In a patient lift, this part joins the actuator's rod to the carriage and passes on up to 3,000 N, with hardly any rotation. The rod's end is 25 mm wide and centred between two 12 mm aluminium plates whose outer faces are 56 mm apart; all three have 10.2 mm holes in line. It can only be put in from one side, through an 18 mm hole in the column's wall, and must not work loose indoors over years of use; 10 are needed a year.

Bending decides this pin, since the rod pushes in the middle and the plates hold it 22 mm to each side. The moment is 1,500 × 22 − 3,000 × 25/8 = 23,600 N·mm. On a 9.95 mm pin that gives 244 MPa, which suits 42CrMo4; shear is only 19 MPa.

The pin is turned on a centre and nickel-plated. At 9.95 mm it slides into the 10.2 mm holes by hand. A head 16 mm across and 2.5 mm thick stops it against the near plate, and still passes the 18 mm hole in the wall.

At the far end a groove takes a standard 10 mm circlip. It starts 57 mm from the head, so there is 1 mm of end play over the 56 mm stack. The pin runs 3.5 mm past the groove's near edge, and its tip is chamfered 0.8 mm to find the three holes.

CAD program (build123d, mm):

```python
"""Upper lift pin."""

import math
from build123d import *

CLIP_GROOVE = {10: 9.6, 12: 11.5}  # DIN 471
GROOVE_W = 1.1
SLOT_Y = 22
TONGUE_T = 12
PIN_D, PIN_HEAD = 10, 16
UPPER_GRIP = 2 * SLOT_Y + TONGUE_T + 1


def rounded_corner(before, corner, after):
    """Start, middle and end of the arc at a corner (x, y, radius)."""
    p = Vector(corner[:2])
    if len(corner) < 3:
        return p, p, p
    a, b = (Vector(before[:2]) - p).normalized(), (Vector(after[:2]) - p).normalized()
    half, r = math.radians(a.get_angle(b)) / 2, corner[2]
    return p + a * (r / math.tan(half)), p + (a + b).normalized() * (r / math.sin(half) - r), p + b * (r / math.tan(half))


def profile(points, plane=Plane.XY):
    """A sketch through corners (x, y) or (x, y, radius)."""
    if sum(a[0] * b[1] - a[1] * b[0] for a, b in zip(points, points[1:] + points[:1])) < 0:
        points = points[::-1]
    arcs = [rounded_corner(points[k - 1], p, points[(k + 1) % len(points)]) for k, p in enumerate(points)]
    with BuildSketch(plane) as sketch:
        with BuildLine():
            for k, (start, middle, end) in enumerate(arcs):
                if (start - arcs[k - 1][2]).length > 1e-6:
                    Line(arcs[k - 1][2], start)
                if (end - start).length > 1e-6:
                    ThreePointArc(start, middle, end)
        make_face()
    return sketch.sketch


def chamfered(section):
    """A turned section as points (radius, z), with its chamfers cut."""
    corners, points = [Vector(p[0] / 2, p[1]) for p in section], []
    for k, p in enumerate(corners):
        near = (corners[k - 1], corners[(k + 1) % len(corners)])
        points += [p + (q - p).normalized() * section[k][2] for q in near] if len(section[k]) > 2 else [p]
    return [(p.X, p.Y) for p in points]


def revolve_z(section, mode=Mode.ADD):
    revolve(profile(chamfered(section), Plane.XZ), Axis.Z, mode=mode)


def ring(bore, outside, z0, z1, *edge, mode=Mode.ADD):
    inner = edge if bore else ()
    revolve_z([(bore, z0, *inner), (outside, z0, *edge), (outside, z1, *edge), (bore, z1, *inner)], mode)


def pin_section(grip):
    return [(0, -grip - 3.5), (PIN_D - 0.05, -grip - 3.5, 0.8), (PIN_D - 0.05, 0), (PIN_HEAD, 0), (PIN_HEAD, 2.5, 0.6), (0, 2.5)]


def pin_groove(grip):
    return CLIP_GROOVE[PIN_D], -grip - GROOVE_W


grip = UPPER_GRIP

d, z = pin_groove(grip)
with BuildPart() as pin:
    revolve_z(pin_section(grip))
    ring(d, PIN_HEAD, z, z + GROOVE_W, mode=Mode.SUBTRACT)

result = pin.part
```
